A pool robot's upright impeller needs a tube round it, and above that a drum on which a windowed cowl swings to steer the jet. Heights are from the tops of four mounting posts, the rest from the pump's axis.

- Posts at ±32, ±32 mm, cored for 3.5 mm screws.
- Impeller 73.4 mm across, its blades 10 to 21 mm high. Water comes in from below, over a plate at -22.5 mm.
- The cowl's axis runs fore and aft at 13 mm. Inside, its radius is 52 mm and its ends stand at ±42.6 mm. It turns 35 degrees each way on 4 mm pins, and its window may reach 52 degrees from upright.
- Pressure up to 0.1 bar.
- The rear half faces a bay that people reach into: a 12 mm finger must not pass to the blades.

Under water, some sand. 60,000 a year.

Tube, drum and finger guard all have to sit true to one axis, so they are one ABS moulding, drawn upward, with a core pin for each pivot. ABS shrinks little and evenly, which suits the small gaps.

The tube's bore is 75 mm and opens upward with the draft. The blades run about 1 mm clear of it, room for sand without much backflow. The drum's radius is 51.55 mm, 0.45 mm inside the cowl, and its opening reaches almost to the 52 degrees that the window can use.

Thirteen bars hang from the rear half at 15 degree steps and end 3 mm above the plate's level. They leave about 8 mm between them, too little for a finger. Two steps have no bar, because a mounting post stands there.

The pins press into 3.95 mm holes and turn in the cowl. Wells over the feet let a driver reach the four screws.

The model, in CadQuery:

```python
"""Shroud. The tube round the impeller, and above it the drum on which the cowl swings. Built about the cowl's axis, y, which lies 13 mm above the posts' tops; the constants ending in _Z are heights from the robot's own zero, 163 mm below those tops."""

import math
import cadquery as cq

DRAFT, FINE_DRAFT = 1, 0.6
CLEAR = {4.2: 4.6, 4: 4.5, 3.5: 3.9, 3: 3.4, 2.9: 3.3}
PIN_GRIP = 0.05
PUMP_POSTS = 32
SHROUD_Z, SHROUD_BORE, SHROUD_D, SHROUD_DECK_Z, PORT_ARC = 163, 75, 80, 186, 52
COWL_Z = 176
COWL_R = 52
COWL_WALL = 2.4
COWL_HALF_L = 45
COWL_PLAY = 0.45
GUARD_Z, GUARD_BARS = 143.5, [a for a in range(-15, 196, 15) if a % 90 != 45]  # bars that keep a finger in the bay behind from the impeller; the rear posts stand in the two gaps


def sin(a):
    return math.sin(math.radians(a))


def tan(a):
    return math.tan(math.radians(a))


def tapered(x0, x1, y0, y1, start, end, r=0.0, draft=DRAFT):
    """A rectangle extruded along z with draft: it narrows from start to end. Its corners are rounded by r."""
    shrink = abs(end - start) * tan(draft)
    first = cq.Sketch().rect(x1 - x0, y1 - y0)
    last = cq.Sketch().rect(x1 - x0 - 2 * shrink, y1 - y0 - 2 * shrink)
    if r:
        first = first.vertices().fillet(r)
        last = last.vertices().fillet(r - shrink)
    return (
        cq.Workplane("XY", origin=((x0 + x1) / 2, (y0 + y1) / 2, start))
        .placeSketch(first, last.moved(cq.Location((0, 0, end - start))))
        .loft(ruled=True)
    )


def post(x, z, d, length):
    """A round core pin, d across at its foot, that widens upward."""
    return cq.Workplane(obj=cq.Solid.makeCone(d / 2, d / 2 + length * tan(FINE_DRAFT), length, cq.Vector(x, 0, z)))


def rod(d):
    """A long round rod on the cowl's axis."""
    return cq.Workplane("XZ").circle(d / 2).extrude(60, both=True)


def around(solid, angles):
    return [solid.rotate((0, 0, 0), (0, 0, 1), a) for a in angles]


def drafted_slab(half):
    """The room between two end faces, so far from the pump's axis at the height of the cowl's."""
    low, high = half + 40 * tan(FINE_DRAFT), half - 60 * tan(FINE_DRAFT)
    return cq.Workplane("YZ").polyline([(-low, -40), (low, -40), (high, 60), (-high, 60)]).close().extrude(80, both=True)


foot, deck, r, half = SHROUD_Z - COWL_Z, SHROUD_DECK_Z - COWL_Z, COWL_R - COWL_PLAY, COWL_HALF_L - COWL_WALL - COWL_PLAY - 0.2
under, port, well_r = deck - COWL_WALL, r * sin(PORT_ARC) - 0.3, PUMP_POSTS * math.sqrt(2)
corners = [45, 135, 225, 315]

# the drum, hollow from below on both sides of the port
shroud = (
    rod(2 * r)
    .intersect(drafted_slab(half))
    .intersect(cq.Workplane("XY", origin=(0, 0, under)).box(2 * (r - 1), 120, 60 - under, centered=(True, True, False)))
)
hollow = (
    tapered(port + COWL_WALL, 60, -50, 50, under, under + 14)
    .intersect(rod(2 * (r - COWL_WALL)))
    .intersect(drafted_slab(half - COWL_WALL))
)
shroud = shroud.cut(hollow).cut(hollow.mirror("YZ"))

# the tube and its screw lugs
shroud = shroud.union(post(0, foot, SHROUD_D, under - foot))
lug = tapered(SHROUD_BORE / 2 - 4, well_r + 5.8, -5.6, 5.6, under, foot, 5, draft=FINE_DRAFT)
for solid in around(lug, corners):
    shroud = shroud.union(solid)

# the cowl's pivots and end bearings
bearing = tapered(-4.7, 4.7, SHROUD_BORE / 2 - 1, half + 0.3, deck, foot, draft=FINE_DRAFT)
for solid in around(bearing, [0, 180]):
    shroud = shroud.union(solid)

bar = tapered(SHROUD_BORE / 2 + 0.1, half - 0.35, -1.4, 1.4, under + 0.5, GUARD_Z - COWL_Z, draft=FINE_DRAFT)
for solid in around(bar, GUARD_BARS):
    shroud = shroud.union(solid)

# the bore, the port and the pivot pins' holes
shroud = (
    shroud.cut(post(0, foot - 1, SHROUD_BORE, deck - foot + 2))
    .cut(tapered(-port, port, COWL_WALL - half, half - COWL_WALL, deck, 60, 3, draft=-FINE_DRAFT))
    .cut(rod(4 - PIN_GRIP))
)

# the screws' wells
well = post(well_r, foot + 3, 7.1, deck - foot).union(
    cq.Workplane("XY", origin=(well_r, 0, foot)).circle(CLEAR[3.5] / 2).extrude(4)
)
for solid in around(well, corners):
    shroud = shroud.cut(solid)

result = shroud
```
